- One of two identical plates between which a small gauge's gears turn; one lies behind them, one in front.
- Datum: pointer axis (0, 0); x right, y up, in mm.
- Bearings for 1.2 mm pivots at (0, 0) and (7.85, −7.85), and a hole for a 1.2 mm stop pin end at (0.79, −10.37).
- M2 screws at (4, 4) and (−4, −4) pass through both plates and the 4 mm spacers between them.
- The pointer's arbor runs on through the front plate, 1.23 mm thick there, and carries the pointer. All other pivot ends are 0.7 to 0.8 long and should not protrude.
- A moving post of 4 mm diameter passes at (14.5, −2.5). The case leaves a radius of 18 mm.
- Gears must mesh alike in every gauge, so the two centres have to agree from plate to plate.
- Dry running, light forces. 100,000 a year.

All holes must agree between front and back, and 100,000 pieces a year pay for a die. So both plates are the same stamping, pierced and blanked from brass sheet. Brass also serves as the bearing for the pivots, without bushes.

The sheet is 0.8 mm thick, which just covers the short pivot ends. Pivot and stop-pin holes are 1.3 mm, for 0.1 mm of play, or 0.07 mm where the pointer's arbor passes through the front plate. The screw holes are 2.2 mm, so the screws clamp without deciding where the bearings lie.

The outline is a four-sided shape with corners rounded to 2.4 mm, each lying 5.5 mm outside one of the outer holes. The narrowest web, beside the upper screw, is 1.6 mm, twice the sheet's thickness, so piercing does not tear or distort it. On the right the edge passes more than 3 mm from the moving post.

CAD program (build123d, mm):

```python
"""Movement plate."""

from math import asin, cos, degrees, radians, sin
from build123d import *

M2 = (2, 0.4)
MODULE = 0.3
PINION_TEETH = 10
SECTOR_TEETH = 64
BRASS_T = 0.8
PIVOT_D = 1.2
ARBOR_D = 2
OVERSWING, STOP_R = 48, 7.5  # the sector meets its stop pin at 11.4 bar
PILLARS = [(4, 4), (-4, -4)]


def radial(r, angle):
    return Vector(r * cos(radians(angle)), r * sin(radians(angle)))


def profile(points, plane=Plane.XZ):
    """A closed outline; a third number rounds that corner."""
    with BuildSketch(plane) as sketch:
        Polygon(*[p[:2] for p in points], align=None)
        for x, y, radius in (p for p in points if len(p) == 3):
            fillet(sketch.vertices().sort_by_distance((x, y, 0))[0], radius)
    return sketch.sketch


CENTRES = MODULE * (PINION_TEETH + SECTOR_TEETH) / 2
PIVOT = radial(CENTRES, -45)
SECTOR_SPAN = (135 - OVERSWING - 11.5, 135 + 9)
STOP_PLACE = PIVOT + radial(STOP_R, SECTOR_SPAN[1] + OVERSWING + degrees(asin(ARBOR_D / 2 / STOP_R)))

# Bears both arbors and the stop pin
with BuildPart() as plate:
    with BuildSketch():
        corners = [Vector(p) + (Vector(p) - PIVOT / 3).normalized() * 5.5 for p in (*PILLARS, STOP_PLACE, PIVOT)]
        add(profile([(p.X, p.Y, 2.4) for p in corners], Plane.XY))
        with Locations(*PILLARS):
            Circle(M2[0] / 2 + 0.1, mode=Mode.SUBTRACT)
        with Locations((0, 0), PIVOT, STOP_PLACE):
            Circle(PIVOT_D / 2 + 0.05, mode=Mode.SUBTRACT)
    extrude(amount=BRASS_T)

result = plate.part
```
